In a robot's lifting table, a gearhead drives a large gear that turns the lift nut. Design the pinion between them. Heights are taken upward from the shoulder of the gearhead's shaft.

- Shaft: 22 in diameter, 36 long, with a 6 x 6 x 28 key and an M8 thread in its end.
- Driven gear: 110 teeth, module 2.5, 20 degrees, axis 165 away, rim from 46 to 66. The ratio is 5:1.
- A second gear on that same axis, 280 over its tips, lies between 2 and 22. It turns independently and must not be touched.
- Torque 45 N m at most, in both directions, at 150 rpm; greased.
- A guard lies at 86; the end screw's head must stay below it.

One per robot, 1,000 a year.

A ratio of 5:1 against 110 teeth gives 22 teeth, 60 mm over the tips. If they ran the full length, they would also mesh with the lower gear. So the lower 44 mm is a plain neck of 42, which passes that gear's tips with 165 − 140 − 21 = 4 mm to spare. The neck is also smaller than the tooth root, 48.75, so the hob can run out over it.

The teeth are 26 wide and overlap the 20 mm rim at both ends. The tooth force is 45 / 0.0275 = 1.64 kN. That bends a tooth to about 1,640 / (20 x 2.5 x 0.33) = 99 MPa, which is modest for 42CrMo4.

The blank is turned, and the keyway is broached right through. It leaves 7.2 mm of wall in the neck. At 70 long, the pinion leaves 16 under the guard for a washer and the screw's head.

CAD program (FreeCAD, mm):

```python
"""Lift pinion."""

import math
import FreeCAD as App
import Part
from FreeCAD import Vector

UP = Vector(0, 0, 1)


def half_section(profile):
    """The face of a turned piece from rows of (diameter, z) or (diameter, z, chamfer)."""
    corners = [Vector(row[0] / 2, 0, row[1]) for row in profile]
    points = []
    for k, row in enumerate(profile):
        near = (corners[k - 1], corners[(k + 1) % len(corners)])
        points += [corners[k] + (n - corners[k]).normalize() * row[2] for n in near] if len(row) > 2 else [corners[k]]
    return Part.Face(Part.makePolygon(points + points[:1]))


SPINE_TOP = 106
RAIL_H = 14
BASE_Z = SPINE_TOP + RAIL_H
MODULE = 2.5
PINION_TEETH = 22
BACKLASH = 0.12
PINION_D = MODULE * (PINION_TEETH + 2)
GEAR_W = 22
SLEW_W = 28
PINION_BORE = 22
KEY = (6, 28)
BASE_T = 20
SEAT_DEPTH = 4
GEAR_WEB = 12
HUB_FLANGE = 14
GEAR_RECESS = 8
LOWER_SLEW_Z = BASE_Z + BASE_T - SEAT_DEPTH
TURN_GEAR_Z = LOWER_SLEW_Z + SLEW_W
ROTARY_HUB_Z = TURN_GEAR_Z + GEAR_WEB
UPPER_SLEW_Z = ROTARY_HUB_Z + HUB_FLANGE
LIFT_GEAR_Z = UPPER_SLEW_Z + SLEW_W - GEAR_RECESS
NUT_Z = LIFT_GEAR_Z + GEAR_W
LIFT_PINION_L = NUT_Z + 2 - TURN_GEAR_Z
PINION_W = 26
LIFT_PINION = [(PINION_BORE, 0, 0.5), (42, 0, 0.5), (42, LIFT_PINION_L - PINION_W), (PINION_D, LIFT_PINION_L - PINION_W), (PINION_D, LIFT_PINION_L), (PINION_BORE, LIFT_PINION_L, 0.5)]
KEYWAY_TO = PINION_BORE / 2 + 2.8  # DIN 6885


def gear_face(teeth):
    """Involute spur teeth of 20 degrees, with a tooth on +x."""
    pitch = MODULE * teeth / 2
    base, root, tip = pitch * math.cos(math.radians(20)), pitch - 1.25 * MODULE, pitch + MODULE + 0.1

    def point(r, side, k):
        roll = [math.sqrt(max(q / base, 1) ** 2 - 1) for q in (pitch, r)]
        half = (math.pi * MODULE / 2 - BACKLASH) / (2 * pitch) + roll[0] - math.atan(roll[0]) - roll[1] + math.atan(roll[1])
        angle = 2 * math.pi * k / teeth + side * half
        return Vector(r * math.cos(angle), r * math.sin(angle), 0)

    foot, edges = max(base, root), []
    middle = (foot + tip) / 2
    for k in range(teeth):
        if foot > root:
            edges.append(Part.makeLine(point(root, -1, k), point(foot, -1, k)))
        edges.append(Part.Arc(*(point(r, -1, k) for r in (foot, middle, tip))).toShape())
        edges.append(Part.makeLine(point(tip, -1, k), point(tip, 1, k)))
        edges.append(Part.Arc(*(point(r, 1, k) for r in (tip, middle, foot))).toShape())
        if foot > root:
            edges.append(Part.makeLine(point(foot, 1, k), point(root, 1, k)))
        edges.append(Part.makeLine(point(root, 1, k), point(root, -1, k + 1)))
    return Part.Face(Part.Wire(edges))


# The seam of the turned blank lies in a tooth gap, so that every tooth tip is one face
blank = half_section(LIFT_PINION).revolve(Vector(0, 0, 0), UP, 360)
blank = blank.rotated(Vector(0, 0, 0), UP, 180 / PINION_TEETH)

toothing = gear_face(PINION_TEETH).translated(UP * -1).extrude(UP * (LIFT_PINION_L + 2))
keyway = Part.makeBox(KEYWAY_TO, KEY[0], LIFT_PINION_L + 2, Vector(0, -KEY[0] / 2, -1))

result = blank.common(toothing).cut(keyway)
Part.show(result)
```
